Please design the soft ring that takes the last of the piston's landing in a 40 mm air cylinder. One lies on each piston face, so we need 2,000 a year.

All diameters share the piston's axis. The ring is held at its inner edge by a sleeve with a 17 mm neck, 1.3 mm high, under a 20 mm shoulder. It lands on a flat cap face that runs from 28 to 38.9 mm. Inside 28 mm is the pocket through which air comes in to start the next stroke; that air must reach the whole piston face at once, with the ring still lying on the cap. The cap face also has a vent with a 4.5 mm mouth, centred 16.6 mm from the axis, which must never be shut.

Landings bring about 1 J, then a steady push of 1,257 N. The ring's thickness adds to the cylinder's length, so keep it under 2 mm.

Polyurethane (TPU, 92 Shore A) is tough enough for repeated landings, and at 2,000 a year a small injection mould makes sense. The ring is flat, so it needs no slides and can lie wholly in one mould half.

It is 1.5 mm thick, which the 1.3 mm neck lets the shoulder pinch by 0.2 mm. The 16.5 mm bore stretches over the neck and stays put during assembly.

The rim is 36 mm across. The vent's mouth reaches 18.9 mm from the axis, 0.9 mm past the rim, so air still escapes with the ring pressed flat.

Four notches, 3 mm wide, run from 11.7 mm off the axis out through the rim. They begin inside the pocket's edge at 14 mm and lead incoming air outward across the piston. About 340 mm² of contact remains, which carries 1,257 N at 3.7 MPa.

The part in build123d (millimetres):

```python
"""Buffer. End buffer, moulded in polyurethane of 92 Shore A; its notches let the air reach the whole piston while it lies on the cap."""

from build123d import *

SLEEVE_NECK_D = 17
BUFFER_D, BUFFER_T, BUFFER_NOTCHES, BUFFER_NOTCH_W, BUFFER_WEB = 36, 1.5, 4, 3, 3.2
BUFFER_BORE = 16.5

first = SLEEVE_NECK_D / 2 + BUFFER_WEB + BUFFER_NOTCH_W / 2
with BuildPart() as buffer:
    with BuildSketch():
        Circle(BUFFER_D / 2)
        Circle(BUFFER_BORE / 2, mode=Mode.SUBTRACT)
        with PolarLocations(first + BUFFER_D / 4, BUFFER_NOTCHES, start_angle=180 / BUFFER_NOTCHES):
            SlotCenterToCenter(BUFFER_D / 2, BUFFER_NOTCH_W, mode=Mode.SUBTRACT)
    extrude(amount=BUFFER_T)

result = buffer.part
```
